Requirements for the rear end of a pulling oil cylinder, which hangs on a cross pin and balances a robot arm:
- The pin runs in a bought roller bearing, bore 40, outside 68 and width 38 mm, centred on the cylinder's line. A 50 mm collar on the pin and a 52 mm washer reach into the eye, one from each side, and hold the bearing's inner ring. The bearing must be held both ways. The cylinder lies roughly level and swings through about 27°, its front end from 7° below the pin to 20° above.
- The cylinder tube ends 41 mm from the pin's axis. It has a 56 mm bore and a male M68 × 2 thread there, 25 mm long, and widens to 72 mm at 29 mm from its end. Its end should seat firmly.
- Pull along the tube: up to 43 kN, repeated with every arm movement.
- The space behind the piston holds air, not oil. It must breathe through a bought M10 × 1 filter that points away from falling grit.
- No welding on the cylinder.
- 1,000 a year.

A single block has to hold a bearing across and a thread along, so it is flame-cut from 80 mm S355 plate as a 140 mm round eye with one flat end. Turning makes the threaded socket and milling the bearing's bore.

The bearing enters from one side against a shoulder, where the bore narrows to 60 mm, and a circlip holds it on the other.

The socket's floor lies 41 mm from the pin, so the tube's end seats on it, with 7 mm of steel left over the bearing. The thread engages for 20 mm. Round it the neck is 84 × 80 mm, at least 6 mm thick. Its section is 84 × 80 − 3,630 = 3,090 mm², so 43 kN gives 14 MPa.

A 4 mm drilling leads from the socket's floor to the breather's port under the eye.

The model, in CadQuery:

```python
"""Cylinder eye, from the middle of the pin's axis: the pin lies along x, the tube leaves along z, and y is up in use."""

import math
import cadquery as cq

TIGHT = 0.02
LEAD_IN = 0.8


def tip(d, point=140):
    """The height of a drill's point."""
    return d / 2 / math.tan(math.radians(point / 2))


PIVOT_D = 40
CYLINDER = (41, 398)
EYE_D, EYE_WIDTH, EYE_BEARING = 140, 80, (PIVOT_D, 68, 38)
EYE_FACE, EYE_THREAD, EYE_RELIEF = 68, (68, 2), CYLINDER[0] + 5
BREATHER = (0, -55, 32)  # under the eye, for the room behind the piston
EYE_GROOVE = (71, 2.65)  # DIN 472 68 x 2.5

# Eye outline, with a neck up to the tube's face
neck = 42
neck_z = math.sqrt((EYE_D / 2) ** 2 - neck**2)
eye = (
    cq.Workplane("YZ")
    .moveTo(neck, EYE_FACE)
    .lineTo(neck, neck_z)
    .threePointArc((0, -EYE_D / 2), (-neck, neck_z))
    .lineTo(-neck, EYE_FACE)
    .close()
    .extrude(EYE_WIDTH / 2, both=True)
    .edges("|X")
    .edges("<Z")
    .fillet(12)
)

# Threaded socket for the tube, with a relief at its floor
socket = (
    cq.Workplane("XY", origin=(0, 0, CYLINDER[0]))
    .circle(EYE_THREAD[0] / 2)
    .extrude(EYE_FACE - CYLINDER[0])
    .union(
        cq.Workplane("XY", origin=(0, 0, CYLINDER[0]))
        .circle((EYE_THREAD[0] + 1) / 2)
        .extrude(EYE_RELIEF - CYLINDER[0])
    )
)

# Bearing seat along the pin, with its lead-in, ring groove and shoulder
side = EYE_WIDTH / 2
seat_r = (EYE_BEARING[1] - TIGHT) / 2
seat_x = EYE_BEARING[2] / 2
bearing_seat = (
    cq.Workplane("XY")
    .polyline([
        (-side, 0),
        (-side, seat_r + LEAD_IN),
        (-side + LEAD_IN, seat_r),
        (-seat_x - EYE_GROOVE[1], seat_r),
        (-seat_x - EYE_GROOVE[1], EYE_GROOVE[0] / 2),
        (-seat_x, EYE_GROOVE[0] / 2),
        (-seat_x, seat_r),
        (seat_x, seat_r),
        (seat_x, 30),
        (side, 30),
        (side, 0),
    ])
    .close()
    .revolve(360, (0, 0, 0), (1, 0, 0))
)

# Breather port: spot face, M10 x 1 thread, its 9 mm drill and a 4 mm passage
breather = (
    cq.Workplane("XY", origin=BREATHER)
    .polyline([
        (0, -14),
        (11, -14),
        (11, 0),
        (5, 0),
        (5, 10),
        (4.5, 10),
        (4.5, 13),
        (2, 13 + tip(9) - tip(4)),
        (2, 31),
        (0, 31 + tip(4)),
    ])
    .close()
    .revolve(360, (0, 0, 0), (0, 1, 0))
)

# Vent from the socket's floor down to the breather
vent_depth = CYLINDER[0] - BREATHER[2]
vent = (
    cq.Workplane("XZ", origin=(0, -25, CYLINDER[0]))
    .polyline([(0, 0.5), (2, 0.5), (2, -vent_depth), (0, -vent_depth - tip(4))])
    .close()
    .revolve(360, (0, 0, 0), (0, 1, 0))
)

result = eye.cut(socket).cut(bearing_seat).cut(breather).cut(vent)
```
